A gripper's air cylinder is closed at the rear by this part, 3,000 times a year, against 6 bar and the knocks of a piston that stops on it with up to 165 N. Measured from the housing's rear face, the seat is a 21.025 mm bore that is smooth from 3.8 to 5.7 mm and then narrows in a cone 30° off the axis; a 21 × 1 circlip holds the part from behind with its inner face at 2.5 mm, the piston's 11 mm boss must stop at 6 mm, and a 19 × 1 mm O-ring does the sealing. It is pushed in by hand.

Circlip and piston stop set the thickness at 6 - 2.5 = 3.5 mm. Pressure is no trouble for it: a disc of 10 mm radius held at its edge sees about 1.24 × 0.6 × (10 / 3.5)² = 6 MPa. Aluminium 6061-T6 is ample, hard anodised for the piston's knocks.

It is turned complete with its groove, parted off and faced. The outside is 20.95 mm, so it slides in by hand.

The O-ring groove sits 2 mm from the outer face, which puts it at 4.5 mm in the housing, on the smooth part of the bore. Its 19.4 mm floor leaves 0.8 mm for the 1 mm cord once coated, a squeeze of 20 per cent.

A chamfer at the inner end, also 30° off the axis, leads the cap in and matches the cone, which stops it about 0.2 mm further in than the circlip needs.

The part in CadQuery (millimetres):

```python
"""Rear cap. Z starts at its outer face, 2.5 mm inside the housing's rear face, and runs into the housing."""

from math import radians, tan
import cadquery as cq

LEAD_ANGLE = 30  # degrees off the way in
EDGE_BREAK = 0.2
CAP_D = 20.95
CAP_T = 3.5
CAP_GROOVE_D = 19.4
CAP_GROOVE_W = 1.3
CAP_GASKET_Z = 2  # from the outer face; puts the O-ring on the smooth part of the housing's bore
CAP_LEAD = 0.45
CAP_END_D = CAP_D - 2 * CAP_LEAD * tan(radians(LEAD_ANGLE))

r = CAP_D / 2
cap = (
    cq.Workplane("XZ")
    .polyline(
        [
            (0, 0),
            (r - EDGE_BREAK, 0),
            (r, EDGE_BREAK),
            (r, CAP_GASKET_Z - CAP_GROOVE_W / 2),
            (CAP_GROOVE_D / 2, CAP_GASKET_Z - CAP_GROOVE_W / 2),
            (CAP_GROOVE_D / 2, CAP_GASKET_Z + CAP_GROOVE_W / 2),
            (r, CAP_GASKET_Z + CAP_GROOVE_W / 2),
            (r, CAP_T - CAP_LEAD),
            (CAP_END_D / 2, CAP_T),
            (0, CAP_T),
        ]
    )
    .close()
    .revolve(360, (0, 0, 0), (0, 1, 0))
)

result = cap
```
